This panel closes the right side of a mobile robot's cabinet, round both corners. Behind it are the electrics and the 5G and WLAN antennas, which must work through it. 40 a year.

Datum: the robot's centre at the floor; x right, y forward, z up, in mm.
- Band below: its upper edge is at z = 380 behind y = −78 and at 326 ahead of y = 110, with a straight slope between and 50 mm radii.
- Band above: its lower edge is at z = 708 and 756, with the same bends.
- The bands' outer face is at x = 275; the panel must not stand proud of it.
- Front and rear panes end at x = 174, with outer faces at y = ±324.
- Four catches at z = 470 and 690 have faces of radius 87.5 about upright axes at x = 180, y = ±232.5.
- Seams: 2.5 at most.
- One person pulls it straight off sideways. It carries only itself.

Steel would screen the antennas, so the panel is 4 mm acrylic. The outline is laser cut flat, and both corners are then bent hot over a form. For 40 a year that form is the only tool.

The inner corner radius is 87.5 mm, to lie on the catches. With 4 mm of thickness the outer face comes to x = 271.5 and y = ±324: level with the panes at both ends, and 3.5 mm behind the bands, where it is sheltered from knocks.

The upper and lower edges follow the bands at 1.5 mm, and the ends stop 1 mm from the panes. Both seams are within 2.5 mm, and leave the panel free to move straight out. It has no holes or handles; a suction lifter grips the smooth face. At about 1.3 kg one person can hold it.

The part in CadQuery (millimetres):

```python
"""Right side panel. It lies between the bands, and a suction lifter draws it off sideways: the way to all the cabinet's electrics."""

import cadquery as cq

WIDTH, LENGTH, CORNER = 550, 655, 95
RIM_Z = 905
LOWER_EDGE = [(-78, 380), (110, 326)]
UPPER_EDGE = [(-78, 708), (110, 756)]
PANEL_T = 4
PANEL_INSET = 3.5
PANEL_SEAM = 1.5
PANE_X = WIDTH / 2 - CORNER - 6


def body(inset=0):
    """The body's outline, drawn in by inset, up to the rim."""
    return (
        cq.Workplane("XY")
        .rect(WIDTH - 2 * inset, LENGTH - 2 * inset)
        .extrude(RIM_Z)
        .edges("|Z")
        .fillet(CORNER - inset)
    )


def edge(line):
    """An edge that is given as (y, z), drawn out level past the body."""
    return [(-LENGTH, line[0][1]), *line, (LENGTH, line[-1][1])]


low, high = [[(y, z + shift) for y, z in line] for line, shift in ((LOWER_EDGE, PANEL_SEAM), (UPPER_EDGE, -PANEL_SEAM))]

side = (
    cq.Workplane("YZ", origin=(PANE_X + 1, 0, 0))
    .polyline(edge(low) + edge(high)[::-1])
    .close()
    .extrude(WIDTH)
    .edges("|X")
    .filter(lambda e: abs(e.Center().y) < LENGTH - 1)
    .fillet(50)
)

result = body(PANEL_INSET).cut(body(PANEL_INSET + PANEL_T)).intersect(side)
```
